The rear wall of an air vane motor: it seals the rotor's end, holds a bearing and admits air. Datum is the face beside the rotor, rearward positive; angles run clockwise from the sealing line, seen from behind.

Neighbours:
- Barrel bore 25 mm.
- Rotor 16.12 mm, 0.03 mm from the datum, with a 7.5 mm neck. Its four vane slots open here from radius 4.5 outward.
- Bearing 6 × 17 × 6 at +2.5 to +8.5; its outer ring must slide under a 1 mm wave spring.
- A cap with a 19.6 mm nose clamps the plate at +9.5. Air at up to 6.3 bar surrounds that nose.
- Cylinder: inlet scallop from 20 to 58 degrees, radius 7.6 to 11.6; exhaust from 220 to 308. A 1.2 mm pin stands out 3 mm at -15 degrees, radius 10.4.

The vanes have no springs, yet the motor must start. Leakage into the bearing's room must escape. Oiled air, 35,000 rpm, 500 a year.

The bearing and spring fill the depth, so the plate is 9.5 mm thick, with a 17.005 mm seat behind a 2.2 mm web. The web's 7.8 mm hole clears the rotor's neck by 0.15 mm.

Air can only pass outside the cap's nose. A notch through the rim does that and leaves 1.1 mm of wall to the bearing seat. At the running face a kidney, 1.2 mm deep, widens it inward to the scallop.

For starting, a curved groove at radius 5.4, from 39 to 110 degrees, blows air under the vanes and pushes them out. Its feed from the inlet runs aslant, so a vane's end always has plate behind it and can't drop in. A second groove leads from the central hole to the exhaust side and vents the bearing's room.

The pin's hole is 1.4 mm, with play, since the pin only clocks the plate. Rotor and vanes may brush this face, so it is 16MnCr5, turned, milled, case-hardened and ground.

The model, in CadQuery:

```python
"""Rear plate."""

from math import atan2, cos, degrees, dist, radians, sin, tan
import cadquery as cq

BEARING_SLIP = 0.005  # H6
MOTOR_D = 25
PLATE_L = 9.5
PLATE_WEB = 2.2
MOTOR_SLIP = 0.02
ROTOR_BEARING = (6, 17, 6)
PLATE_HOLE_D = 7.8
PLATE_SEAT_D = ROTOR_BEARING[1] + BEARING_SLIP
INLET_R, INLET_W, INLET_ARC = 11.6, 4, (28, 50)  # a notch in the rear plate's rim, past the bearing
KIDNEY_R, KIDNEY_W, KIDNEY_DEEP = 10, 3, 1.2  # widens the notch at the running face
STARTER_R, STARTER_W, STARTER_DEEP, STARTER_ARC = 5.4, 1.5, 0.8, (39, 110)  # air under the vanes
STARTER_FEED = ((KIDNEY_R, 24), (STARTER_R, STARTER_ARC[0]))  # radius, angle: it runs aslant, so that a vane's end can't drop into it
VENT_ENDS = ((3, 240), (8.3, 275))  # radius, angle: a groove from the rear bearing's room to the exhaust side
MOTOR_PIN, MOTOR_PIN_R, MOTOR_PIN_AT = (1.2, 6), 10.4, -15  # they clock the plates; their centres lie over 1.5 d from every hardened edge


def drill_point(d, angle=140):
    return d / 2 / tan(radians(angle / 2))


def clock(r, angle):
    """A point of the motor, clockwise from its sealing line."""
    return r * sin(radians(angle)), r * cos(radians(angle))


def blind_hole(d, depth, at, angle=140):
    """A drilled hole from z = 0 toward +z, with the drill's point."""
    return (
        cq.Workplane("XZ", origin=(*at, 0))
        .polyline([(0, 0), (d / 2, 0), (d / 2, depth), (0, depth + drill_point(d, angle))])
        .close()
        .revolve(360, (0, 0, 0), (0, 1, 0))
    )


def arc_slot(r, arc, width):
    start, end = arc
    middle = (start + end) / 2
    inner, outer = r - width / 2, r + width / 2

    def tip(angle, side):
        (x, y), (dx, dy) = clock(r, angle), clock(width / 2, angle + side * 90)
        return x + dx, y + dy

    return (
        cq.Workplane("XY")
        .moveTo(*clock(inner, start))
        .threePointArc(clock(inner, middle), clock(inner, end))
        .threePointArc(tip(end, 1), clock(outer, end))
        .threePointArc(clock(outer, middle), clock(outer, start))
        .threePointArc(tip(start, -1), clock(inner, start))
        .close()
    )


def straight_slot(ends, width):
    a, b = (clock(*end) for end in ends)
    return (
        cq.Workplane("XY")
        .center((a[0] + b[0]) / 2, (a[1] + b[1]) / 2)
        .slot2D(dist(a, b) + width, width, degrees(atan2(b[1] - a[1], b[0] - a[0])))
    )


MOTOR_PIN_XY = clock(MOTOR_PIN_R, MOTOR_PIN_AT)
MOTOR_PIN_HOLE_L = MOTOR_PIN[1] / 2 + 1
PLATE_PIN_D = MOTOR_PIN[0] + 0.2

# origin on the face that the rotor runs against, bearing toward +z
plate = (
    cq.Workplane("XY")
    .circle((MOTOR_D - MOTOR_SLIP) / 2)
    .extrude(PLATE_L)
    .edges("%CIRCLE")
    .chamfer(0.3)
    .faces(">Z")
    .workplane(origin=(0, 0, PLATE_L))
    .cboreHole(PLATE_HOLE_D, PLATE_SEAT_D, PLATE_L - PLATE_WEB)
    .faces(">Z")
    .edges(cq.selectors.RadiusNthSelector(0))
    .chamfer(0.3)
)

plate = (
    plate.cut(blind_hole(PLATE_PIN_D, MOTOR_PIN_HOLE_L, MOTOR_PIN_XY))
    .cut(arc_slot(INLET_R, INLET_ARC, INLET_W).extrude(PLATE_L))
    .cut(arc_slot(KIDNEY_R, INLET_ARC, KIDNEY_W).extrude(KIDNEY_DEEP))
)

# starting groove, fed from the inlet, and the vent
grooves = arc_slot(STARTER_R, STARTER_ARC, STARTER_W).extrude(STARTER_DEEP)
for ends in (STARTER_FEED, VENT_ENDS):
    grooves = grooves.union(straight_slot(ends, STARTER_W).extrude(STARTER_DEEP))
plate = plate.cut(grooves)

result = plate
```
